Two wires enter a rail terminal from above, one at each end, and this part joins them electrically. It also takes the reaction of the two clamp springs. Datum: middle of its underside; x along it, z up, in mm.

- Wires up to 4 mm² are pressed outwards on vertical faces at x ±20. The springs' edges act between z 3.5 and 6.4.
- The springs' other legs, 2.5 wide, press towards the middle at x ±10.75 with up to about 10 N. They are straight from z 2.1 to 4.5.
- Jumper pins come from above and grip openings of 1.8 × 1.6 at x −7.2 and −2.8.
- The housing leaves a room 42.2 long, 4.6 wide and 10 high, entered sideways.
- 24 A continuous with little heating; 300 A for one second, as for a 2.5 mm² wire.
- A wire may be pulled up with 60 N.
- 2,000,000 a year.

The one-second current asks for 2.5 mm² of copper at the narrowest place. A strip of 0.9 × 4.4 mm keeps (4.4 − 1.6) × 0.9 = 2.52 mm² beside each window. ETP copper conducts best for its price, and tin keeps the contacts soft and clean.

A progressive die pierces, lances and bends it in one run. Inside radii are 0.8 mm, close to the strip's thickness, and the webs beside the windows are 1.4 mm.

Both ends turn up 9.8 mm to face the wires. Each has a ridge 0.1 mm high, centred at z 4, which concentrates the pressure. Two tabs lanced from the floor stand 3.3 mm high and take the springs. At 10 N a tab's root sees 10 × 2.85 / (1.6 × 0.9² / 6) = 132 MPa, which half-hard copper carries. The uprights also have small edge notches, and the floor a coined field.

The part in FreeCAD (millimetres):

```python
"""Current bar. Origin: the middle of the underside."""

import FreeCAD as App
import Part
from FreeCAD import Vector

BAR_T, BAR_W, BAR_R = 0.9, 4.4, 0.8
BAR_H = 9.8
CLAMP_X = 20
JUMPER_X, JUMPER_PITCH, WINDOW_L, WINDOW_W = -5, 4.4, 1.8, 1.6  # 2.5 mm2 of copper stay beside a window
TAB_X, TAB_H, TAB_WINDOW_X = 10.75, 3.3, 14.3
TAB_ROOT = TAB_X - BAR_T - BAR_R
RIDGE_Z, RIDGE_L, RIDGE_W, RIDGE_H = 4, 2.4, 1.2, 0.1  # opposite the spring's edge on wires of 1.5 to 4 mm2
NOTCH_Z, NOTCH_L, NOTCH_DEPTH = 8.3, 1.4, 0.4
COIN_X, COIN_L, COIN_W, COIN_DEPTH = 3.4, 2.6, 1.2, 0.2


def centred_box(length, width, height, centre):
    """A box around its centre."""
    return Part.makeBox(length, width, height, centre - Vector(length, width, height) / 2)


def rounded_rectangle(length, width, radius, z=0):
    """A wire around the Z axis, at height z."""
    arcs = []
    for i, (sx, sy) in enumerate(((1, 1), (-1, 1), (-1, -1), (1, -1))):
        centre = Vector(sx * (length / 2 - radius), sy * (width / 2 - radius), z)
        arcs.append(Part.makeCircle(radius, centre, Vector(0, 0, 1), 90 * i, 90 * (i + 1)))
    edges = []
    for arc, following in zip(arcs, arcs[1:] + arcs[:1]):
        edges += [arc, Part.makeLine(arc.Vertexes[-1].Point, following.Vertexes[0].Point)]
    return Part.Wire(edges)


def turned_up(x1, height, width):
    """The bar's strip, of this width, that turns up with its outer face at x1, at both ends."""
    blocks = []
    for inset, radius in ((0, BAR_R + BAR_T), (BAR_T, BAR_R)):
        x = x1 - inset
        block = Part.makeBox(2 * x, width, height - inset, Vector(-x, -width / 2, inset))
        bends = [e for e in block.Edges
                 if abs(e.CenterOfMass.x) > x - 0.01 and e.CenterOfMass.z < inset + 0.01]
        blocks.append(block.makeFillet(radius, bends))
    return blocks[0].cut(blocks[1])


bar = turned_up(CLAMP_X + BAR_T, BAR_H, BAR_W)

# Lanced tabs take the springs' heels
for side in (1, -1):
    centre = Vector(side * (TAB_ROOT + TAB_WINDOW_X) / 2, 0, BAR_T / 2)
    bar = bar.cut(centred_box(TAB_WINDOW_X - TAB_ROOT, WINDOW_W, BAR_T, centre))
bar = bar.fuse(turned_up(TAB_X, TAB_H, WINDOW_W)).removeSplitter()

# Jumper windows and the coined field beside them
window = Part.Face(rounded_rectangle(WINDOW_L, WINDOW_W, BAR_T / 2)).extrude(Vector(0, 0, BAR_T))
for side in (1, -1):
    bar = bar.cut(window.translated(Vector(JUMPER_X + side * JUMPER_PITCH / 2, 0, 0)))
bar = bar.cut(centred_box(COIN_L, COIN_W, 2 * COIN_DEPTH, Vector(COIN_X, 0, BAR_T)))

# Edge notches and an embossed ridge on each upright
for x in (CLAMP_X + BAR_T / 2, -CLAMP_X - BAR_T / 2):
    for y in (BAR_W / 2, -BAR_W / 2):
        bar = bar.cut(centred_box(2 * BAR_T, 2 * NOTCH_DEPTH, NOTCH_L, Vector(x, y, NOTCH_Z)))
ridge = Part.makeLoft([
    rounded_rectangle(RIDGE_W + 2 * RIDGE_H, RIDGE_L + 2 * RIDGE_H, RIDGE_H + RIDGE_W / 4),
    rounded_rectangle(RIDGE_W, RIDGE_L, RIDGE_W / 4, RIDGE_H),
], True, True)
for side in (1, -1):
    inwards = App.Rotation(Vector(0, 1, 0), -90 * side)
    inner = App.Placement(Vector(side * CLAMP_X, 0, RIDGE_Z), inwards)
    outer = App.Placement(Vector(side * (CLAMP_X + BAR_T), 0, RIDGE_Z), inwards)
    bar = bar.fuse(ridge.transformed(inner.toMatrix()))
    bar = bar.cut(ridge.transformed(outer.toMatrix()))

result = bar.removeSplitter()
Part.show(result)
```
